- Pressure tube of a double-acting air cylinder. A piston with a magnet runs in it, and a cap closes each end.
- Datum: bore axis and front end face. The caps hold the ends 105.5 mm apart.
- Bore 32 mm. Cap spigots of 31.96 mm enter 3.2 mm at each end; their O-ring grooves start 1 mm in. Free seals measure up to 32.66 mm across.
- Each end takes four M10 x 1 screws on a 32 mm square, reaching 14.2 mm in, at 7.5 kN each. M5 bolts may also pass right through on those centres.
- 8 mm slot-type switches on three sides: mouth 5.5 mm, chamber 6.4 x 3 mm, depth 6.5 mm. They sense the magnet through the wall. The fourth side belongs to the air fittings.
- 10 bar working, 15 bar proof; greased, unoiled air.
- Room: 55 mm square. 5,000 a year.

Everything except the ends runs straight through, and 5,000 pieces use about 530 m a year, so I extrude it in aluminium 6063-T6. That is non-magnetic, so the switches can see the piston.

The section is 50 mm square with R10 corners and two slots, 9 mm apart, on three sides. Behind a slot 2.7 mm of wall remains; 15 bar puts 1.5 × 16 / 2.7 = 9 MPa in it.

The screw channels are extruded at 8 mm, which passes the M5 bolts. An extruded channel wanders, so each end is bored to 9 mm from the finished bore, 19 mm deep, and tapped for 17 mm. The thread comes within 1.6 mm of the bore, the thinnest wall under pressure.

A 20° lead-in, 1 mm long, opens each mouth to 32.73 mm, wider than the largest free seal, so no ring is cut going in. The bore is honed, then hard-anodised, 20 µm thick, before the ends are bored and tapped. Honing alone leaves bare 6063, which is too soft for a piston to run in: it scores, and then wears the seal. The layer narrows the bore by about 0.02 mm and roughens it a little, so it is honed that much wider, and finer than Ra 0.4, first; H8 and Ra 0.4 apply to the finished layer.

The part in FreeCAD (millimetres):

```python
"""Barrel."""

import math
import FreeCAD as App
import Part
from FreeCAD import Vector

BORE = 32  # H8 and Ra 0.4 over the hard-anodised layer, 0.02 mm thick
BODY_L = 134.5
CAP_T = 14.5
BARREL_L = BODY_L - 2 * CAP_T
BREAK = 0.3  # broken edges and small lead-ins
LEAD_L, LEAD_ANGLE = 1, 20  # lead-ins for the seals; each mouth opens wider than the largest free seal
SIDE = 50
CORNER_R = 10
SLOT_SIDES = (0, 90, 180)
SLOT_PITCH = 9
SLOT_W = 5.5  # slot for 8 mm slot-type proximity switches
SLOT_DEPTH = 6.5
SLOT_ROOM_W, SLOT_ROOM_H = 6.4, 3  # the switch's foot slides in here
SLOT_EDGE_R = 0.4
SCREW_SQUARE = 32  # four M10 x 1 threads at each end
CHANNEL_D = 8  # screw channels as extruded
BARREL_TAP_L, BARREL_CORE_L = 17, 19  # each core hole is bored to size and place from the finished bore
COLLAR_D = 10
COLLAR_PITCH = 1
CORNERS = [(sx * SCREW_SQUARE / 2, sy * SCREW_SQUARE / 2) for sx, sy in ((1, 1), (-1, 1), (-1, -1), (1, -1))]
LEAD_SLOPE = math.tan(math.radians(LEAD_ANGLE))


def half_section(*points):
    """A face of (radius, z) points, to revolve about z."""
    corners = [Vector(radius, 0, z) for radius, z in points]
    return Part.Face(Part.makePolygon(corners + corners[:1]))


def countersinks(d, at):
    """Countersinks for holes of diameter d that run from each of the places at, given as (point, direction)."""
    return [Part.makeCone(d / 2 + BREAK, d / 2 - BREAK, 2 * BREAK, point, inward) for point, inward in at]


def slot_room(x, y, length):
    """Round-ended room for the switch's foot, centred on (x, y)."""
    r = SLOT_ROOM_H / 2
    c = SLOT_ROOM_W / 2 - r
    a, b = Vector(x - c, y - r, 0), Vector(x + c, y - r, 0)
    d, e = Vector(x + c, y + r, 0), Vector(x - c, y + r, 0)
    outline = Part.Wire([
        Part.LineSegment(a, b).toShape(),
        Part.Arc(b, Vector(x + c + r, y, 0), d).toShape(),
        Part.LineSegment(d, e).toShape(),
        Part.Arc(e, Vector(x - c - r, y, 0), a).toShape(),
    ])
    return Part.Face(outline).extrude(Vector(0, 0, length))


def extrusion(corner_r, length):
    """The extrusion: a rounded square with two switch slots on each of three sides."""
    body = Part.makeBox(SIDE, SIDE, length, Vector(-SIDE / 2, -SIDE / 2, 0))
    body = body.makeFillet(corner_r, [e for e in body.Edges if abs(e.BoundBox.ZLength - length) < 0.01])
    slot_h = 2 * SLOT_DEPTH - SLOT_ROOM_H
    for turn in SLOT_SIDES:
        for x in (-SLOT_PITCH / 2, SLOT_PITCH / 2):
            slot = Part.makeBox(SLOT_W, slot_h, length, Vector(x - SLOT_W / 2, SIDE / 2 - slot_h / 2, 0))
            room = slot_room(x, SIDE / 2 + SLOT_ROOM_H / 2 - SLOT_DEPTH, length)
            for tool in (slot, room):
                body = body.cut(tool.rotated(Vector(0, 0, 0), Vector(0, 0, 1), turn))
    mouths = []
    for e in body.Edges:
        x, y = abs(e.CenterOfMass.x), abs(e.CenterOfMass.y)
        if abs(e.BoundBox.ZLength - length) < 0.01 and min(x, y) < SLOT_PITCH and max(x, y) > SIDE / 2 - 0.01:
            mouths.append(e)
    return body.makeFillet(SLOT_EDGE_R, mouths)


r, mouth = BORE / 2, BORE / 2 + LEAD_L * LEAD_SLOPE
ends = [(Vector(x, y, z), Vector(0, 0, inward)) for x, y in CORNERS for z, inward in ((0, 1), (BARREL_L, -1))]
sinks = countersinks(COLLAR_D, ends)

barrel = extrusion(CORNER_R, BARREL_L)
bore = half_section((0, 0), (mouth, 0), (r, LEAD_L), (r, BARREL_L - LEAD_L), (mouth, BARREL_L), (0, BARREL_L))
barrel = barrel.cut(bore.revolve(Vector(0, 0, 0), Vector(0, 0, 1), 360))
for x, y in CORNERS:
    barrel = barrel.cut(Part.makeCylinder(CHANNEL_D / 2, BARREL_L, Vector(x, y, 0)))
for point, inward in ends:
    barrel = barrel.cut(Part.makeCylinder((COLLAR_D - COLLAR_PITCH) / 2, BARREL_CORE_L, point, inward))
    barrel = barrel.cut(Part.makeCylinder(COLLAR_D / 2, BARREL_TAP_L, point, inward))
for sink in sinks:
    barrel = barrel.cut(sink)

result = barrel.removeSplitter()
Part.show(result)
```
